- Takes one fork of a lift truck, so that a 644 kg robot can be carried; one on each side of the machine.
- Fork: 100 mm wide and 40 mm high, entering level.
- Carrier: an upright steel plate 212 mm long, 108 mm high and 8 mm thick, bolted to the robot. The tube is joined to it and runs along it.
- The plate's screw heads reach 24 mm above its lower edge; the tube stays above them and below the upper edge.
- Load: half the robot, 3.2 kN upward, at worst near the side away from the plate.
- Used at delivery and when the robot is moved. Indoors.
- 400 a year.

A standard rectangular tube already has the shape of a fork pocket, so the piece is just S235 tube of 120 x 60 x 5 mm, sawn to 200 mm. The inside is 110 x 50 mm and gives a driver 5 mm on each side of the fork.

The 60 mm side lies against the plate, and S235 welds to it without preparation. At 200 mm the tube ends 6 mm short of the plate at both ends.

The worst case is the fork lifting near the outer wall. Top and bottom walls then share 3.2 kN as a frame. Each bends with about 1,600 N x 57 mm = 91 N m, over a section of 200 x 5²/6 = 833 mm³. That is about 110 MPa, under half the yield of S235.

CAD program (FreeCAD, mm):

```python
"""Pocket tube."""

import FreeCAD as App
import Part
from FreeCAD import Vector

POCKET_LONG = 200
POCKET_WIDE = 120
POCKET_HIGH = 60
POCKET_WALL = 5


def oblong(long, wide, radius):
    """A bar along x, centred on the origin, with its four long edges rounded."""
    bar = Part.makeBox(POCKET_LONG, long, wide, Vector(-POCKET_LONG / 2, -long / 2, -wide / 2))
    return bar.makeFillet(radius, [e for e in bar.Edges if e.BoundBox.XLength > POCKET_LONG / 2])


tube = oblong(POCKET_WIDE, POCKET_HIGH, 2 * POCKET_WALL)
tube = tube.cut(oblong(POCKET_WIDE - 2 * POCKET_WALL, POCKET_HIGH - 2 * POCKET_WALL, POCKET_WALL))

result = tube
Part.show(result)
```
